A round metal bezel holds an ultrasonic sensor in the sloping plastic side of a robot's hood. Water running down the slope must not enter round the bezel's stem.

- Hood: flat painted plastic, 3.2 mm thick, leaning 14° from upright, with a 30.5 mm hole.
- Bezel: a flat-backed head 54 mm across outside the hood; a stem with a 30 mm thread, undercut to 27.8 mm for 3 mm behind the head, passes the hole.
- A nut inside the hood pulls the head toward the skin. Nothing else limits the squeeze.
- The seal must not show past the head, and has to slip over the thread by hand.
- The head may stand 1 to 3 mm off the skin.
- Rain, sun and frost.
- 480 a year.

With no spacer to stop the nut, a soft foam would be crushed flat and the nut would work loose. Solid EPDM gives a firm seat and stands weather. I take 2 mm sheet, which settles at about 1.6 mm, a squeeze of one fifth, and so keeps the head within its permitted distance.

The bore is 30 mm, the size of the thread's crests, so the ring slips over them. In the undercut it can shift by 1.1 mm, so it is centred by eye before the nut is tightened. The outside is 48 mm, 3 mm inside the head's edge all round. With only 1 mm there, at 52 mm, the seal would show: solid rubber keeps its volume, so when squeezed by a fifth an 11 mm wide ring grows to about 13.8 mm, some 1.4 mm at each edge, and stands about 0.4 mm past the head. The 48 mm ring spreads by about 1.1 mm at each edge and stays hidden even if it sits 1.1 mm off centre. Between the 30.5 mm hole and the 48 mm edge remains a sealing face almost 9 mm wide, which forgives a scratch or a speck of paint.

A plain ring is one stroke of a steel-rule die.

The part in CadQuery (millimetres):

```python
"""Disc gasket."""

import cadquery as cq

DISC_D = 54
RUBBER = 2
DISC_STEM_D = 30

gasket = (
    cq.Workplane("XY")
    .circle((DISC_D - 6) / 2)  # stays under the head when the squeeze spreads it
    .circle(DISC_STEM_D / 2)
    .extrude(RUBBER)
)

result = gasket
```
